Two 12 mm shafts (h9) lie side by side in a fruit crusher, 53 mm apart, and turn opposite ways at up to 60 rpm. A support at each end must hold both, because their spacing sets the crushing gap. Design the support.

It stands on a flat steel rail 25 mm wide, with the shaft axes 11 mm above it. Two M5 threads in the rail, 91 mm apart and centred on the shafts, lie 15.5 mm from the rail's inner edge; their inserts stand 0.5 mm proud and are 8 mm across. A 20 mm sleeve on each shaft runs against the support's inner face. That face sits 7 mm from the rail's inner edge and must be adjustable 1 mm each way, since welded frames vary.

In a jam a shaft presses with up to 1.1 kN. Juice and hose water get in; users add edible oil. We need 10,000 a year.

One piece with both bores fixes the 53 mm in the mould and keeps the parting force off the frame. I choose acetal: it slides well on steel when wet and hardly swells, so a 12.2 mm bore keeps its 0.2 mm of clearance. At 1.1 kN the bore pressure is about 5.4 MPa.

The block is 110 mm long, 17 mm wide and 8 mm high at the foot, rising to a 22 mm boss round each shaft. It is injection moulded, with a slide forming both bores. To avoid thick sections it is cored from below, leaving 3 mm outer walls, a 2 mm central rib and solid bosses at the bolts.

The bolt holes are slots 5.5 mm wide with 2 mm of travel along the shafts, and shallow recesses clear the inserts. A 3 mm countersunk hole above each bore takes oil. The corners beside the bosses have 2 mm fillets; they are the weak place in a jam and need a load test.

CAD program (FreeCAD, mm):

```python
"""Bearing block."""

import math

import FreeCAD as App
import Part
from FreeCAD import Vector

DRAFT = 0.5  # the least on moulded walls
M5_CLEAR = 5.5
RIVET_HEAD = 0.5
RIVET_RECESS = 8.5  # for the head of the rail's insert
MODULE = 3.5
TEETH = 15
CENTRES = MODULE * TEETH + 0.5  # the shafts' polyamide gears set it, with room to swell when wet
BLOCK_L, BLOCK_W, BLOCK_H, BLOCK_EDGE_R, BEARING_D, BEARING_H, BOLT_PITCH = 110, 17, 8, 0.8, 22, 11, 91
OIL_D, OIL_MOUTH = 3, 5
BEARING_BORE = 12.2  # runs as moulded
BLOCK_WALL, BLOCK_RIB, BLOCK_BOSS, BLOCK_SHOULDER = 3, 2, 10, 7
BLOCK_SHIFT = 2  # slots under the washers take up the frame's tolerance: the end float is set with a feeler

X, Y, Z = Vector(1, 0, 0), Vector(0, 1, 0), Vector(0, 0, 1)


def inset(height, angle):
    return height * math.tan(math.radians(angle))


def drafted_box(length, width, height, angle_x, angle_y):
    """Box centred on the origin, standing on z = 0, its ends and sides leaning in."""
    top_x = length / 2 - inset(height, angle_x)
    top_y = width / 2 - inset(height, angle_y)
    wedge = Part.makeWedge(
        -length / 2, 0, -width / 2, -top_y, -top_x,
        length / 2, height, width / 2, top_y, top_x,
    )
    return wedge.rotated(Vector(), X, 90)


def drafted_block(length, width, height, radius, angle):
    """Drafted box with round corners, of the given radius at the foot."""
    x, y = length / 2 - radius, width / 2 - radius
    corner = Part.makeCone(radius, radius - inset(height, angle), height, Vector(), Z, 90)
    corners = [
        corner.rotated(Vector(), Z, turn).translated(Vector(cx, cy, 0))
        for cx, cy, turn in ((x, y, 0), (-x, y, 90), (-x, -y, 180), (x, -y, 270))
    ]
    along = drafted_box(2 * x, width, height, 0, angle)
    across = drafted_box(length, 2 * y, height, angle, 0)
    return along.fuse([across] + corners).removeSplitter()


def drafted_slot(shift, d, height, angle):
    """Drafted slot along Y."""
    middle = drafted_box(d, shift, height, angle, 0)
    tip = Part.makeCone(d / 2, d / 2 - inset(height, angle), height, Vector(0, shift / 2, 0), Z, 180)
    return middle.fuse([tip, tip.rotated(Vector(), Z, 180)]).removeSplitter()


end = BLOCK_L / 2 + 1
inner = (CENTRES - BEARING_D) / 2
outer = (CENTRES + BEARING_D) / 2
top = BEARING_H + BEARING_D / 2


def point(x, z):
    return Vector(x, BLOCK_W, z)


edges = Part.makePolygon([
    point(outer, BEARING_H),
    point(outer, BLOCK_H),
    point(end, BLOCK_H),
    point(end, 0),
    point(-end, 0),
    point(-end, BLOCK_H),
    point(-outer, BLOCK_H),
    point(-outer, BEARING_H),
]).Edges
edges.append(
    Part.Arc(point(-outer, BEARING_H), point(-CENTRES / 2, top), point(-inner, BEARING_H)).toShape()
)
edges += Part.makePolygon([
    point(-inner, BEARING_H),
    point(-inner, BLOCK_H),
    point(inner, BLOCK_H),
    point(inner, BEARING_H),
]).Edges
edges.append(
    Part.Arc(point(inner, BEARING_H), point(CENTRES / 2, top), point(outer, BEARING_H)).toShape()
)
block = Part.Face(Part.Wire(edges)).extrude(Vector(0, -2 * BLOCK_W, 0))

shoulder_feet = [
    e for e in block.Edges
    if abs(e.CenterOfMass.x) < BLOCK_L / 2
    and abs(e.CenterOfMass.y) < 1
    and abs(e.CenterOfMass.z - BLOCK_H) < 1
]
block = block.makeFillet(2, shoulder_feet)
block = block.common(drafted_block(BLOCK_L, BLOCK_W, 2 * BEARING_D, 2, 2 * DRAFT)).removeSplitter()

# the round runs on from the end all along the top
top_edges = [e for e in block.Edges if abs(e.CenterOfMass.z - BLOCK_H) < 0.001]
end_edge = min(top_edges, key=lambda e: e.CenterOfMass.x)
block = block.makeFillet(BLOCK_EDGE_R, [end_edge])

# cored from below, between ribs and bolt bosses
core_l, core_w = BLOCK_L - 2 * BLOCK_WALL, BLOCK_W - 2 * BLOCK_WALL
pocket_w, pocket_pitch = (core_w - BLOCK_RIB) / 2, (core_w + BLOCK_RIB) / 2
boss_end = BOLT_PITCH + BLOCK_BOSS
pocket = drafted_box(BOLT_PITCH - BLOCK_BOSS, pocket_w, BLOCK_H - BLOCK_WALL, 2 * DRAFT, 2 * DRAFT)
block = block.cut([pocket.translated(Vector(0, side * pocket_pitch / 2, 0)) for side in (-1, 1)])
pocket = drafted_box((core_l - boss_end) / 2, core_w, BLOCK_H - BLOCK_WALL, 2 * DRAFT, 2 * DRAFT)
block = block.cut([pocket.translated(Vector(side * (core_l + boss_end) / 4, 0, 0)) for side in (-1, 1)])
# and higher into the shoulders of each bearing
pocket = drafted_box(BEARING_D - 2 * BLOCK_RIB, pocket_w, BLOCK_SHOULDER, 2 * DRAFT, 2 * DRAFT)
block = block.cut([
    pocket.translated(Vector(i * CENTRES / 2, j * pocket_pitch / 2, 0))
    for i in (-1, 1)
    for j in (-1, 1)
]).removeSplitter()

bearings = (-CENTRES / 2, CENTRES / 2)
block = block.fuse([
    Part.makeCylinder(
        BEARING_BORE / 2 + BLOCK_RIB,
        BLOCK_W - BLOCK_WALL,
        Vector(x, (BLOCK_W - BLOCK_WALL) / 2, BEARING_H),
        -Y,
    )
    for x in bearings
]).removeSplitter()
block = block.cut([
    Part.makeCylinder(BEARING_BORE / 2, BLOCK_W, Vector(x, BLOCK_W / 2, BEARING_H), -Y)
    for x in bearings
])
mouth_h = OIL_MOUTH / 2 / math.tan(math.radians(82 / 2))
for x in bearings:
    block = block.cut(Part.makeCylinder(OIL_D / 2, BEARING_D / 2, Vector(x, 0, top), -Z))
    block = block.cut(Part.makeCone(OIL_MOUTH / 2, 0, mouth_h, Vector(x, 0, top), -Z))

for d, high in ((M5_CLEAR, BLOCK_H), (RIVET_RECESS, RIVET_HEAD)):
    slot = drafted_slot(BLOCK_SHIFT, d, high, DRAFT)
    block = block.cut([slot.translated(Vector(side * BOLT_PITCH / 2, 0, 0)) for side in (-1, 1)])

result = block.removeSplitter()
Part.show(result)
```
